This piece clamps a plane's blade to its bed. It goes on and off by hand, without removing any screw.

- Positions run up the blade from the edge; heights are above the cutter's upper face.
- Front bearing: a flat hump at height 4, from 8.0 to 12.5 mm. It slides with the blade, 2.3 mm down and 1.4 mm up. Shavings climb over it and must not catch.
- Middle: a fixed screw at 38.8 mm, with a 5 mm shank and a 7.8 mm head whose underside is at height 9.5.
- Rear: a cam 5.1 mm wide on a 2.5 x 12 mm pin at 71.6 mm, height 8.5. It needs 5 mm of room towards the edge and a stop when open.
- Under the cap: a leaf spring 0.3 mm thick, held by a 2 x 3 mm grooved rivet at 46 mm. The blade's top there is at height 2.
- Cheeks on either side stand 34 mm apart.
- Load: up to 310 N from the cam.
- 1,500 a year.

The cap is a beam pushed up at the rear and held down at the middle: 310 N x 32.8 mm is about 10 N·m at the screw, where a keyhole must weaken it. I choose ductile iron, sand cast, since grey iron would be brittle there. I estimate 190 MPa at the normal clamp setting, to be tested.

The keyhole's eye is 8.6 mm, to pass the 7.8 mm head, and its slot is 5.3 mm for the shank. A 7.9 mm spot face, 0.3 mm deep, catches the head, so that a moving blade cannot drag the cap along.

Only a toe 1.5 mm long touches the hump. Behind it the back is milled 1 mm hollow, which makes the contact certain and leaves room for the spring. The front edge is bevelled down to 0.2 mm, so shavings slide over it.

The cap is 31 mm wide at the toe and narrows to a fork with a 5.6 mm slot. The pin's holes are reamed 0.02 mm under its size to grip it.

The model, in OpenSCAD:

```openscad
// Lever cap.

$fn = 96;

taper = 2;
arch_z = 4;
cap_w = 31;
cap_nose = 8;
cap_shoulder = 35;
cap_end = 76.8;
cap_neck_w = 12.6;
cap_heel_r = 3;
// only the toe bears; the back is hollow, and springs
cap_toe = 9.5;
cap_back = 5;
cap_hollow_r = 10;
// shavings slide from the hump onto the cap
nose_land = 0.2;
nose_bevel = 55;
nose_h = 3;
cap_crown = [[cap_nose, 5.6], [13, 7.8], [19, 8.7], [47, 10.6], [cap_end - 2.7, 12.1]];
cap_waist = [[41, -11.1], [49, -8.1], [61, -6.6]];
panel_s = 20.8;
panel_z = 8.2;
panel_l = 7;
panel_w = 24.8;
panel_slope = 4;
cap_screw_s = 38.8;
cap_screw_z = 9.5;
cap_screw_d = 5;
key_s = 31;
key_d = 8.6;
key_w = 5.3;
// the head lies close in a spot face, so that the blade cannot drag the cap under it
cap_seat_d = 7.9;
catch = 0.3;
cam_s = 71.6;
cam_n = 8.5;
cam_slot_s = 66.3;
cam_slot_w = 5.6;
cam_pin_d = 2.5;
pin_tight = 0.02;
rivet_s = 46;
rivet_d = 2;
rivet_depth = 3.2;
hollow_s = cap_toe + sqrt(pow(cap_hollow_r, 2) - pow(cap_hollow_r - cap_back + arch_z, 2));
eps = 0.01;

function angle(v) = atan2(v.y, v.x);

function arc(c, r, from, to, n = 50) =
    [for (i = [0:n]) let (a = from + (to - from) * i / n) c + r * [cos(a), sin(a)]];

// centre of the circle through three points
function centre(a, b, c) =
    let (u = b - a, v = c - a, d = 2 * (u.x * v.y - u.y * v.x))
    a + [v.y * (u * u) - u.y * (v * v), u.x * (v * v) - v.x * (u * u)] / d;

function arc_through(a, b, c) =
    let (m = centre(a, b, c)) arc(m, norm(a - m), angle(a - m), angle(c - m));

// A convex outline extruded with draft.
module drafted(height, slope) {
    hull() {
        linear_extrude(eps) children();
        translate([0, 0, height - eps])
            linear_extrude(eps) offset(delta = -height * tan(slope)) children();
    }
}

// A profile in x and z, extruded to both sides.
module across(width) {
    rotate([90, 0, 0]) linear_extrude(width, center = true) children();
}

module slot(from, to, d) {
    hull() for (x = [from, to]) translate([x, 0]) circle(d = d);
}

// A drill's hole from z = 0 down, with its point.
module drilled(d, depth) {
    rotate_extrude()
        polygon([[0, 3], [0, -depth - 0.3 * d], [d / 2, -depth], [d / 2, 3]]);
}

// The drafted hollow beside the cap, a sector of a cone about the arc's centre.
module flank(c, r, from, to, height = 11) {
    low = r - tan(taper);
    high = r + (height + 1) * tan(taper);
    translate([c.x, c.y, arch_z - 1])
        linear_extrude(height + 2, scale = high / low)
            polygon(concat([[0, 0]], arc([0, 0], low, from, to)));
}

module flanks() {
    waist_c = centre([cap_shoulder, -cap_w / 2], cap_waist[0], cap_waist[1]);
    waist_r = norm(cap_waist[1] - waist_c);
    joint = angle(cap_waist[1] - waist_c);

    // the neck's arc runs on tangentially from the waist's
    normal = [cos(joint), sin(joint)];
    chord = cap_waist[2] - cap_waist[1];
    neck_r = -(chord * chord) / (2 * (chord * normal));

    flank(waist_c, waist_r, joint - 5, joint + 45);
    flank(cap_waist[1] - neck_r * normal, neck_r, joint - 15, joint);
}

module crown() {
    back = angle(cap_crown[4] - centre(cap_crown[2], cap_crown[3], cap_crown[4]));
    round_c = cap_crown[4] - 3 * [cos(back), sin(back)];
    across(2 * cap_w)
        polygon(concat(
            arc_through(cap_crown[0], cap_crown[1], cap_crown[2]),
            [for (i = [1:50]) arc_through(cap_crown[2], cap_crown[3], cap_crown[4])[i]],
            [for (i = [1:50]) arc(round_c, 3, back, back - 85)[i]],
            [[cap_end + 1, 0], [cap_nose - 1, 0], [cap_nose - 1, cap_crown[0].y - 0.5]]
        ));
}

// Ductile iron 80-55-06 as cast, which needs no heat treatment; the clamp puts 190 MPa on the keyhole
module cap_casting() {
    neck_s = cap_waist[2].x;
    neck_y = cap_waist[2].y;
    front_l = neck_s + 1 - cap_nose;
    tail_s = neck_s - 6;
    tail_y = -neck_y + 6 * (-neck_y - cap_neck_w / 2) / (cap_end - neck_s);

    difference() {
        // crown, rounded over at the end
        intersection() {
            union() {
                // broad front, hollowed at the waist and neck
                difference() {
                    translate([cap_nose + front_l / 2, 0, arch_z])
                        drafted(11, taper) square([front_l, cap_w], center = true);
                    flanks();
                    mirror([0, 1, 0]) flanks();
                }

                // narrow tail, which runs into the front
                translate([0, 0, arch_z])
                    drafted(11, taper)
                        offset(r = 2) offset(delta = -2)
                            polygon([
                                [tail_s, -tail_y],
                                [cap_end, -cap_neck_w / 2],
                                [cap_end, cap_neck_w / 2],
                                [tail_s, tail_y]
                            ]);
            }
            crown();
        }

        // sunk panel
        translate([panel_s, 0, panel_z])
            rotate([0, -panel_slope, 0])
                drafted(2, -10)
                    offset(r = 0.8) offset(delta = -0.8)
                        square([panel_l, panel_w], center = true);
    }
}

// bevel of the nose
module bevel() {
    across(2 * cap_w)
        translate([cap_nose, arch_z + nose_land])
            rotate(nose_bevel)
                translate([-2 * nose_h, 0]) square([4 * nose_h, nose_h]);
}

// hollow back and round heel of the fork
module hollow() {
    heel_s = cap_end - cap_heel_r;
    heel_z = cap_back + cap_heel_r;
    across(2 * cap_w)
        polygon(concat(
            [[cap_end + 1, heel_z]],
            arc([heel_s, heel_z], cap_heel_r, 0, -90),
            arc([hollow_s, cap_back - cap_hollow_r], cap_hollow_r,
                90, 90 + asin((hollow_s - cap_toe) / cap_hollow_r)),
            [[cap_toe, arch_z - 1], [cap_end + 1, arch_z - 1]]
        ));
}

difference() {
    cap_casting();
    bevel();
    hollow();

    // keyhole and fork
    linear_extrude(15) {
        translate([key_s, 0]) circle(d = key_d);
        slot(key_s + key_w / 2, cap_screw_s + cap_screw_d / 2 - key_w / 2, key_w);
        translate([cam_slot_s, -cam_slot_w / 2]) square([20, cam_slot_w]);
    }

    // way of the screw's head, and its seat
    translate([0, 0, cap_screw_z + catch])
        linear_extrude(3) slot(key_s, cap_screw_s, cap_seat_d);
    translate([cap_screw_s, 0, cap_screw_z]) cylinder(d = cap_seat_d, h = 3);

    // holes for the cam's pin and the rivet
    translate([cam_s, 0, cam_n])
        rotate([90, 0, 0]) cylinder(d = cam_pin_d - pin_tight, h = cap_w, center = true);
    translate([rivet_s, 0, cap_back])
        rotate([180, 0, 0]) drilled(rivet_d, rivet_depth);
}
```
